Three pieces of a steering unit are stacked and screwed together: an aluminium cheek, a steel plate and a slewing bearing. A round 6 mm dowel already places them. A second pin, 68 mm away, must stop them from turning about the first.

- All holes are 6 mm: blind and 11 mm deep in the cheek, right through the 11.5 mm plate, and 10 mm deep in the bearing.
- The distance between the two holes scatters by up to 0.09 mm each way from piece to piece.
- The pin stays in the cheek when plate and bearing are lifted off, and these must go on by hand.
- Angular play should be no more than a few hundredths of a degree.
- The screws carry the working loads.
- 120 pins a year.

A second round pin would fight the first. At 5.95 mm in a 6 mm hole it allows only 0.025 mm of error in the distance, and the holes scatter by 0.09. So the free end is relieved on the sides that face the dowel.

Four milled flats leave two lands, each 0.6 mm wide, that touch only across the line between the pins. The head can then sit 0.19 mm off each way. Its 5.95 mm over the lands leaves 0.025 mm each way, or 0.02 degrees at 68 mm.

The lands are that narrow so that every set of pieces fits. The cheek may be 0.09 mm off one way and the plate or bearing 0.09 mm the other, which makes 0.18 mm. Lands of 1 mm would allow only 0.13 mm, 0.05 mm too little, and such a pair wouldn't go on by hand. The angular play is the same with either.

The shank is ground to 6.03 mm and pressed 10 mm into the aluminium, where it stays. The pin is 30 mm long, so 20 mm stand out: through the plate and 8.5 mm into the bearing. Both ends have a 0.6 mm lead-in. It is turned from 42CrMo4 that is bought tempered, and needs no hardening afterwards.

CAD program (FreeCAD, mm):

```python
"""Diamond pin. Its round shank is pressed into the motor cheek with the relieved sides toward the dowel; the two lands clock base plate and slewing bearing."""

from math import sqrt
import FreeCAD as App
import Part
from FreeCAD import Vector

DOWEL_D, DOWEL_LENGTH, DOWEL_LEAD_IN = 6, 30, 0.6
DIAMOND_SHANK_D, DIAMOND_HEAD_D = DOWEL_D + 0.03, DOWEL_D - 0.05  # the second pin: tight in the cheek, free in base plate and slewing bearing
DIAMOND_LAND, DIAMOND_W = 0.6, 5  # the holes' distance may be 0.19 off each way; 0.09 in the cheek and 0.09 in plate or bearing make 0.18


def half_section(*corners):
    """The half section of a turned piece from (radius, z) or (radius, z, chamfer)."""
    points = []
    for before, corner, after in zip(corners[-1:] + corners[:-1], corners, corners[1:] + corners[:1]):
        here = Vector(corner[0], 0, corner[1])
        if corner[2:]:
            for other in (before, after):
                direction = Vector(other[0], 0, other[1]) - here
                direction.normalize()
                points.append(here + direction * corner[2])
        else:
            points.append(here)
    return Part.Face(Part.makePolygon(points + points[:1]))


DOWEL_DEPTH = 10


def diamond():
    """The four flats of the diamond pin's head; they leave a land at each end of y."""
    land = sqrt((DIAMOND_HEAD_D / 2) ** 2 - (DIAMOND_LAND / 2) ** 2)
    tip = land * DIAMOND_W / (DIAMOND_W - DIAMOND_LAND)
    points = [Vector(DIAMOND_W / 2, 0, 0), Vector(0, tip, 0), Vector(-DIAMOND_W / 2, 0, 0), Vector(0, -tip, 0)]
    return Part.Face(Part.makePolygon(points + points[:1]))


shank, head = DIAMOND_SHANK_D / 2, DIAMOND_HEAD_D / 2
section = half_section((0, 0), (shank, 0, DOWEL_LEAD_IN), (shank, DOWEL_DEPTH), (head, DOWEL_DEPTH), (head, DOWEL_LENGTH, DOWEL_LEAD_IN), (0, DOWEL_LENGTH))
section.rotate(Vector(0, 0, 0), Vector(0, 0, 1), 45)  # the head's seam falls where the flats cut it away
pin = section.revolve(Vector(0, 0, 0), Vector(0, 0, 1), 360)

head_length = DOWEL_LENGTH - DOWEL_DEPTH
flats = diamond().translated(Vector(0, 0, DOWEL_DEPTH)).extrude(Vector(0, 0, head_length))
waste = Part.makeCylinder(DOWEL_D, head_length, Vector(0, 0, DOWEL_DEPTH)).cut(flats)

result = pin.cut(waste).removeSplitter()
Part.show(result)
```
